Design the folding blade for the rotors of a spraying hexacopter that turn anticlockwise, seen from above. Two make a propeller.

- Pivot: vertical, 41 mm from the shaft, on a bronze bush 10 mm across and 10 mm long.
- Height between the washers at the pivot: 10 mm.
- A fixed 11 mm post stands 17.5 mm from the pivot, toward the shaft.
- The next rotor's axis is 702 mm away, with mirrored blades at the same height. At least 35 mm must stay between the tips.
- Lift per blade: 22.5 N at 3,400 rpm in a hover, 54 N at 5,240 rpm. Torque per blade at that speed: 1.6 N m.
- A pull of about 2.0 kN at full speed.
- Paired blades must match in their moment about the shaft, within 20 g mm.
- Sun, rain, pesticide and grit. 3,000 a year.

Spacing sets the reach: a tip 330 mm from the shaft, and 330.4 mm at its corner, leaves 41 mm between discs. A twisted aerofoil at this volume means moulding, in glass-filled nylon. The gate is at the root, and the eye is reamed afterwards for its bush.

The eye is 21 mm across, so it clears the post by 1.5 mm. Beside the 10 mm bore about 110 mm² is left, and 2,000 N makes 18 MPa there.

From the eye a full shank runs out into a blade 53 mm wide, which narrows to 18 mm at the tip. The angle falls from about 19 to 6 degrees, a pitch of roughly 0.21 to 0.24 m along the working length. The blade rises outward by 2 degrees, so that its own pull bends it down against the lift.

The shank would be a thick lump that sinks as it cools, so three flutes core it from below and run out as the blade thins. Blades are weighed for their moment about the shaft, about 6,660 g mm, and paired within 20 g mm, since two of equal weight can still pull unequally. What difference is left is sanded off the heavier tip once the propeller is built.

CAD program (CadQuery, mm):

```python
"""Blade CCW. The origin is on the pivot, at half the eye's height; the shaft stands at x = -41, and +z is up."""

import math
import cadquery as cq

PROPELLER_D = 660
BLADE_PIVOT = 41
BLADE_ROOT = 10
BLADE_EDGE = 0.8
BLADE_CONE = 2
SHANK_EDGE, SHANK_LENGTH = 5.6, 60
SHANK_FLUTES, FLUTE_WIDE, FLUTE_DEEP, FLUTE_END = [(4.5, 6.2), (7, 0), (4.5, -6.2)], 2.2, 20, 48  # they core the shank from below, and run out
EYE_D, EYE_BORE = 21, 10  # reamed for an ISO 2795 bush 6 x 10 x 10
BLADE_SPAN = PROPELLER_D / 2 - BLADE_PIVOT
BLADE_ROWS = [(2, 9.9, 0, -9.9, 0, 9.6), (15, 11.5, 0, -11.5, 0, 8.4), (28, 16, 2, -16, -4, 6), (45, 19, 3.5, -27, -11, 5.4), (66, 20, 4, -33, -14, 4.8),
              (102, 21, 4, -32, -10, 4), (158, 20.5, 3.5, -24, -4.5, 3.2), (225, 19, 3, -13, -1, 2.5), (BLADE_SPAN, 17, 2.5, -1, 0.5, 1.7)]


def tan(degrees):
    return math.tan(math.radians(degrees))


def blade_section(x, nose_y, nose_z, tail_y, tail_z, thick):
    """A cambered aerofoil with a small land on both edges; along the shank the lands grow, until it fills the eye."""
    camber = min(max(x - 15, 0) / 50, 1) * 0.035 * (nose_y - tail_y)
    land = BLADE_EDGE + (SHANK_EDGE - BLADE_EDGE) * max(1 - x / SHANK_LENGTH, 0) ** 2
    fullness = ((0, 0), (0.08, 0.6), (0.3, 1), (0.65, 0.68), (1, 0))

    def skin(side):
        return [cq.Vector(x, nose_y + (tail_y - nose_y) * t, nose_z + (tail_z - nose_z) * t + camber * 4 * t * (1 - t) + side * (land + (thick - land) * f) / 2)
                for t, f in fullness]

    back, face = skin(1), skin(-1)
    steps = [0, 0.2, 0.45, 0.72, 1]
    return cq.Wire.assembleEdges([
        cq.Edge.makeSpline(back, parameters=steps),
        cq.Edge.makeLine(back[-1], face[-1]),
        cq.Edge.makeSpline(face[::-1], parameters=[1 - t for t in steps[::-1]]),
        cq.Edge.makeLine(face[0], back[0]),
    ])


def blade_rows(count=26):
    """Rows on smooth curves through the named ones, closest at the shank."""
    rows = [(x, y0, z0 + rise, y1, z1 + rise, thick) for x, y0, z0, y1, z1, thick in BLADE_ROWS for rise in [max(x - 15, 0) * tan(BLADE_CONE)]]
    rates = [[(v - u) / (b[0] - a[0]) for u, v in zip(a, b)] for a, b in zip(rows, rows[1:])]
    slopes = [rates[0], *([2 * p * q / (p + q) if p * q > 0 else 0 for p, q in zip(a, b)] for a, b in zip(rates, rates[1:])), rates[-1]]
    for i in range(count):
        x = rows[0][0] + (BLADE_SPAN - rows[0][0]) * (i / (count - 1)) ** 1.3
        k = max(n for n, row in enumerate(rows[:-1]) if row[0] <= x)
        h = rows[k + 1][0] - rows[k][0]
        t = (x - rows[k][0]) / h
        yield [(1 + 2 * t) * (1 - t) ** 2 * a + t * (1 - t) ** 2 * h * p + t * t * (3 - 2 * t) * b + t * t * (t - 1) * h * q
               for a, b, p, q in zip(rows[k], rows[k + 1], slopes[k], slopes[k + 1])]


def shank_flutes():
    under = -BLADE_ROOT / 2 - 2
    depth = (
        cq.Workplane("XZ")
        .polyline([(0, under), (FLUTE_END, under), (FLUTE_DEEP, 0.5), (0, 0.5)])
        .close()
        .extrude(10, both=True)
    )
    return [
        cq.Workplane("XY", origin=((x + FLUTE_END) / 2, y, under))
        .rect(FLUTE_END - x, FLUTE_WIDE)
        .extrude(1 - under, taper=1)
        .edges("not #Z")
        .fillet(0.8)
        .intersect(depth)
        for x, y in SHANK_FLUTES
    ]


half = BLADE_ROOT / 2
eye_end = EYE_D / 2 - half * tan(1)
eye = (
    cq.Workplane("XZ")
    .polyline([(0, -half), (eye_end, -half), (EYE_D / 2, 0), (eye_end, half), (0, half)])
    .close()
    .revolve(360, (0, 0), (0, 1))
)

blade = cq.Workplane(obj=cq.Solid.makeLoft([blade_section(*row) for row in blade_rows()])).union(eye)
for flute in shank_flutes():
    blade = blade.cut(flute)

bore = cq.Workplane("XY", origin=(0, 0, -half)).circle(EYE_BORE / 2).extrude(BLADE_ROOT)
result = blade.cut(bore)
```
